Inside a slide's carriage, a steel cover strip 31 mm wide and 0.1 mm thick must be lifted over a crossbar, and this part forms the ramp at each end of the bar; 3,000 are made a year. From the foot of the bar's end face, on the centre line, the bar is 9.2 mm high, with M2.5 threads 5 mm to each side and 4.3 mm up; the strip has to leave the bar level, just clear of its top, and run down at 25 degrees toward a hold-down 26 mm out, where it lies 3.5 mm up, and it must not be bent tighter than 30 mm radius. Fixed walls stand 12 mm to each side and the nearest obstacle is 16 mm out; the strip slides over the part at up to 500 mm/s with a few newtons, dry and in some dust.

A dry steel strip sliding at 500 mm/s wants a slippery, quiet surface, so the guide is moulded in acetal.

The crest stands 9.47 mm high, which carries the strip 0.27 mm over the bar. From there the running edge falls on a 30 mm radius until it reaches 25 degrees, 12.7 mm out, then goes straight to a rounded tip at 14.5 mm. The straight ends 6.1 mm up, where the tip's 1 mm rounding begins; beyond it the strip spans freely to the hold-down.

The strip needs support only at its middle and near its edges, so I use three runners, each 2.6 mm wide, on a 10 mm pitch, in place of a solid wedge. That avoids sink marks on the running edge and leaves two bays for the screw heads. A back plate 2.5 mm thick joins the runners, with 1 mm fillets at their roots.

The whole is 22.6 mm wide, 0.7 mm clear of each wall. The runners have 0.7 degrees of draft and come out of the mould lengthways, parted at the back.

The part in FreeCAD (millimetres):

```python
"""Strip guide. Three runners on a back plate, which lift the strip over the carriage's crossbar."""

import FreeCAD as App
import Part
from FreeCAD import Vector
from math import cos, radians, sin, tan

CLEARANCE = {2.5: 2.9, 3: 3.4, 4: 4.5}
STRIP_Z = 46
STRIP_T, STRIP_R, STRIP_SLOPE, STRIP_STRAIGHT = 0.1, 30, 25, 0.8  # its way through the carriage
STRIP_RISE = (2 * STRIP_R + STRIP_T) * (1 - cos(radians(STRIP_SLOPE))) + STRIP_STRAIGHT * sin(radians(STRIP_SLOPE))
TONGUE_R = 1
PAD_W = 7
PAD_X = 21.5
SLIDER_TOP = 42.5
NECK_X = 11.3
WING_X = PAD_X + PAD_W / 2
RAMP_L = 14.5
RAMP_BACK = 2.5
RAMP_RIB = 2.6
RAMP_SCREW_X = 5
RAMP_SCREW_Z = 4.3
RAMP_DRAFT = 0.7
RAMP_ROOT_R = 1

crest, slope = STRIP_Z + STRIP_RISE - SLIDER_TOP, radians(STRIP_SLOPE)
knee = (STRIP_R * sin(slope), crest - STRIP_R * (1 - cos(slope)))
tip = (RAMP_L, knee[1] - (RAMP_L - knee[0]) * tan(slope))

# Plan of the back plate and the runners, with drafted sides
back_draft = RAMP_BACK * tan(radians(RAMP_DRAFT))
tip_draft = RAMP_L * tan(radians(RAMP_DRAFT))
half = [
    (NECK_X, 0),
    (NECK_X - tip_draft, RAMP_L),
    (NECK_X - RAMP_RIB + tip_draft, RAMP_L),
    (NECK_X - RAMP_RIB + back_draft, RAMP_BACK),
    (RAMP_RIB / 2 - back_draft, RAMP_BACK),
    (RAMP_RIB / 2 - tip_draft, RAMP_L),
]
plan = half + [(-x, y) for x, y in reversed(half)]
points = [Vector(x, y, -1) for x, y in plan]
guide = Part.Face(Part.makePolygon(points + points[:1])).extrude(Vector(0, 0, crest + 2))
roots = [e for e in guide.Edges if abs(e.CenterOfMass.y - RAMP_BACK) < 0.01 and e.Length > crest]
guide = guide.makeFillet(RAMP_ROOT_R, roots)

# Side view of the ramp, with a drafted underside
arc = Part.Arc(
    Vector(-WING_X, 0, crest),
    Vector(-WING_X, STRIP_R * sin(slope / 2), crest - STRIP_R * (1 - cos(slope / 2))),
    Vector(-WING_X, *knee),
).toShape()
lines = Part.makePolygon([Vector(-WING_X, y, z) for y, z in (knee, tip, (RAMP_L, tip_draft), (0, 0), (0, crest))])
ramp = Part.Face(Part.Wire([arc] + lines.Edges)).extrude(Vector(2 * WING_X, 0, 0))
tongue = [e for e in ramp.Edges if e.CenterOfMass.distanceToPoint(Vector(0, *tip)) < 0.01]
ramp = ramp.makeFillet(TONGUE_R, tongue)
guide = guide.common(ramp)

# Screw holes
for x in (-RAMP_SCREW_X, RAMP_SCREW_X):
    hole = Part.makeCylinder(CLEARANCE[2.5] / 2, RAMP_BACK + 2, Vector(x, -1, RAMP_SCREW_Z), Vector(0, 1, 0))
    guide = guide.cut(hole)

result = guide
Part.show(result)
```
